- Brings the torque of a gear motor out to a pulley: 5.8 N m running, 9.1 N m at the motor's limit, about 126 r/min, both directions.
- Datum: the gear motor's mounting face, z = 0, positive inwards.
- Pulley: 15 h7, shaft end at z = -38, key 5 × 5 × 25 from the end, set 3 deep.
- Seal lip for 15 mm between z = -3 and 2.
- Bearings: 15 × 32 × 9 at z 4 to 13; 8 × 19 × 6 at z 54 to 60.
- Gear wheel: bore 15, z 24 to 40, key 5 × 5 × 14 centred at z = 32. It is pressed on from the rear and must stop at z = 24.
- Another wheel turns 10.5 mm from the axis between z = 45 and 53.
- Loads: 400 N across at z = -28, 150 N inwards; up to 555 N at the rear bearing.
- Quantity: 30,000 a year.

Everything slides on from one end or the other, so the shaft has one collar, 19 mm across, from z = 13 to 24. The front bearing stops on one side of it and the wheel on the other.

The wheel's seat is 15.025 mm up to z = 34.5 and 14.97 mm behind that. The wheel therefore slides on freely, finds the key's flanks and only then starts to grip.

Behind the wheel the shaft drops to 11 mm, which gives the rear bearing its shoulder. This neck has the highest bending stress: 555 N × 14 mm / 131 mm³ = 59 MPa. Plain C45, turned from bar, is enough without hardening. The bearing seats (k5) and the seal's track are then ground, the track by plunging: the shaft runs both ways, and a turned spiral would pump grease out past the lip in one of them.

Both keyways lie on the same side. The front one is open at the shaft end and stops at z = -13, clear of the seal lip. A centre hole in the front end supports the bar for turning.

CAD program (CadQuery, mm):

```python
"""Output shaft."""

from math import pi, tan
import cadquery as cq

EDGE = 0.5
TIGHT, PLAY = 0.025, 0.03  # on the diameter of the wheel's press fit, and of its pilot
B698_BORE, B698_WIDTH = 8, 6
B6002_BORE, B6002_WIDTH = 15, 9
K5 = 0.005
WHEEL_2_Z = 28
HUB_L = 4
FRONT_SEAT_Z = 13
REAR_SEAT_Z = 54
SHAFT_D = 15
SHAFT_UNDER = 0.01
SHAFT_OUT = 38
CENTRE_D, CENTRE_DEPTH, CENTRE_SINK = 2.5, 6, 4
DRIVE_KEY_WIDTH, DRIVE_KEY_LENGTH, KEY_TIGHT = 5, 25, 0.02  # the ways in the shafts are P9
# keys: shaft, width, length, in_shaft, z
OPEN_WAY = (SHAFT_D, DRIVE_KEY_WIDTH, DRIVE_KEY_LENGTH + DRIVE_KEY_WIDTH, 3,
            (DRIVE_KEY_LENGTH - DRIVE_KEY_WIDTH) / 2 - SHAFT_OUT)
KEY_2 = KEY_2_SHAFT, KEY_2_WIDTH, KEY_2_LENGTH, KEY_2_IN_SHAFT, KEY_2_Z = 15, 5, 14, 3, 32
KEY_LEAD = 2  # a wheel slides on a pilot until it is so far onto the key's flanks, and only then grips
SEAT_2 = [(KEY_2_SHAFT + TIGHT, KEY_2_Z + (KEY_2_LENGTH - KEY_2_WIDTH) / 2 - KEY_LEAD), (KEY_2_SHAFT - PLAY, 43)]
TAIL = (B698_BORE + K5, REAR_SEAT_Z + B698_WIDTH)
OUTPUT_STEPS = [(SHAFT_D - SHAFT_UNDER, FRONT_SEAT_Z - B6002_WIDTH), (B6002_BORE + K5, FRONT_SEAT_Z), (19, WHEEL_2_Z - HUB_L),
                *SEAT_2, (11, REAR_SEAT_Z), TAIL]


def turned(*points):
    """The solid of an outline of (radius, z) points."""
    return cq.Workplane("XZ").polyline(points).close().revolve(360, (0, 0, 0), (0, 1, 0))


def make_key(key, tight=0):
    """A round-ended key on its shaft's +x side; narrower by tight, its way."""
    shaft, width, length, in_shaft, z = key
    return (
        cq.Workplane("YZ", origin=(shaft / 2 - in_shaft, 0, z))
        .slot2D(length, width - tight, 90)
        .extrude(width)
    )


def blank(start, steps):
    """A turned blank with a lead-in at both ends and at each step."""
    points = [(0, start)]
    before = 0
    for (d, end), (after, _) in zip(steps, steps[1:] + [(0, 0)]):
        r = d / 2
        if d - before > 2 * EDGE:
            points += [(r - EDGE, start), (r, start + EDGE)]
        else:
            points.append((r, start))
        if d - after > 2 * EDGE:
            points += [(r, end - EDGE), (r - EDGE, end)]
        else:
            points.append((r, end))
        before, start = d, end
    return turned(*points, (0, start))


centre = turned(
    (0, -SHAFT_OUT),
    (CENTRE_SINK / 2, -SHAFT_OUT),
    (CENTRE_D / 2, -SHAFT_OUT + (CENTRE_SINK - CENTRE_D) / 2 / tan(pi / 6)),
    (CENTRE_D / 2, -SHAFT_OUT + CENTRE_DEPTH),
    (0, -SHAFT_OUT + CENTRE_DEPTH + 0.3 * CENTRE_D),
)

result = (
    blank(-SHAFT_OUT, OUTPUT_STEPS)
    .cut(make_key(OPEN_WAY, KEY_TIGHT))
    .cut(make_key(KEY_2, KEY_TIGHT))
    .cut(centre)
)
```
